Warm air from a small drone's circuit boards leaves through an opening in the body's left flank. A grille fills it and keeps fingers out.
- Datum: middle of the opening, in the flank's surface; depth runs inward.
- Opening: a parallelogram, 13 mm long and 8.2 high, whose top is shifted 4.2 mm toward the nose against its foot, with 0.8 mm corners. These are the sizes of the grille's outline at the surface; the seat adds 0.04 mm all round.
- Its walls narrow inward by 7 degrees, and its middle line is tilted by 5.5 degrees toward the top.
- The body's wall is 1 mm thick.
- The grille is put in from outside and may not fall inward.
- As much open area as the outline allows.
- Build rate: 200,000 a year.

The seat narrows inward, so a wedge of the same taper cannot fall through and needs no ledge. The grille is 1.4 mm thick and is to stand 0.1 mm proud of the flank. The taper alone does not stop it there: with 0.04 mm of play it sinks 0.04 / tan 7° = 0.33 mm before it wedges, and then lies 0.23 mm below the flank. So a block backs it from inside while it is glued. The block lands on the wall round the opening and has a recess for the grille, 1.4 - 0.1 - 1 = 0.3 mm deep. The grille is pressed against the floor of the recess and stays there until the glue in the gap has set. I mould it in ABS, which takes glue well.

Four slots follow the lean of the ends, so the bars between them keep an even width. Each slot is 1.5 mm wide and 6.7 long, at a pitch of 2.9 mm. That gives about 38 mm² of open area and stops a finger. The bars come out 1.1 mm wide, and at least 0.7 mm remains above and below the slots, which is enough for the plastic to fill the mould.

The slots run straight through from front to back, so blades in the mould form them and no slide is needed.

CAD program (FreeCAD, mm):

```python
"""Left vent. Origin in the middle of the opening, in the flank's surface; x points to the tail, y to the top and z outward, so that places inside the flank have a negative z."""

import math
import FreeCAD as App
import Part
from FreeCAD import Vector

VENT_L, VENT_H, VENT_LEAN, VENT_T, VENT_PROUD = 13, 8.2, -4.2, 1.4, 0.1
VENT_TAPER, VENT_SHEAR = 7, 5.5  # the seat is drawn sideways out of the leaning flank
VENT_SLOTS, VENT_SLOT, VENT_PITCH = 4, 1.5, 2.9


def outline(corners):
    """A closed wire from corners (u, v, radius)."""
    points = [Vector(u, v, 0) for u, v, radius in corners]
    arcs = []
    for i, (u, v, radius) in enumerate(corners):
        corner = points[i]
        back = (points[i - 1] - corner).normalize()
        ahead = (points[(i + 1) % len(points)] - corner).normalize()
        half = back.getAngle(ahead) / 2
        reach = radius / math.tan(half)
        middle = corner + (back + ahead).normalize() * (radius / math.sin(half) - radius)
        arcs.append(Part.Arc(corner + back * reach, middle, corner + ahead * reach))
    edges = []
    for i, arc in enumerate(arcs):
        following = arcs[(i + 1) % len(arcs)]
        edges.append(arc.toShape())
        edges.append(Part.LineSegment(arc.EndPoint, following.StartPoint).toShape())
    return Part.Wire(edges)


def vent_outline(grow=0.0):
    u, v = VENT_L / 2 + 1.15 * grow, VENT_H / 2 + grow
    lean = VENT_LEAN * v / VENT_H
    return outline([(-u - lean, -v, 0.8 + grow), (u - lean, -v, 0.8 + grow), (u + lean, v, 0.8 + grow), (-u + lean, v, 0.8 + grow)])


def vent_wedge(top, bottom):
    """The vent's tapered body between two depths."""
    taper, shear = (math.tan(math.radians(a)) for a in (VENT_TAPER, VENT_SHEAR))
    wires = [vent_outline(z * taper).translated(Vector(0, -z * shear, z)) for z in (top, bottom)]
    return Part.makeLoft(wires, True, True)


def vent_slots():
    r = VENT_SLOT / 2
    c = (VENT_H - 1.5) / 2 - r
    profile = Part.Wire([
        Part.LineSegment(Vector(-c, -r, 0), Vector(c, -r, 0)).toShape(),
        Part.Arc(Vector(c, -r, 0), Vector(c + r, 0, 0), Vector(c, r, 0)).toShape(),
        Part.LineSegment(Vector(c, r, 0), Vector(-c, r, 0)).toShape(),
        Part.Arc(Vector(-c, r, 0), Vector(-c - r, 0, 0), Vector(-c, -r, 0)).toShape(),
    ])
    slot = Part.Face(profile).extrude(Vector(0, 0, -VENT_T))
    slot.rotate(Vector(0, 0, 0), Vector(0, 0, 1), 90 - math.degrees(math.atan2(VENT_LEAN, VENT_H)))
    return [slot.translated(Vector((i - (VENT_SLOTS - 1) / 2) * VENT_PITCH, 0, VENT_PROUD)) for i in range(VENT_SLOTS)]


vent = vent_wedge(VENT_PROUD, VENT_PROUD - VENT_T)
vent = vent.cut(vent_slots())

result = vent
Part.show(result)
```
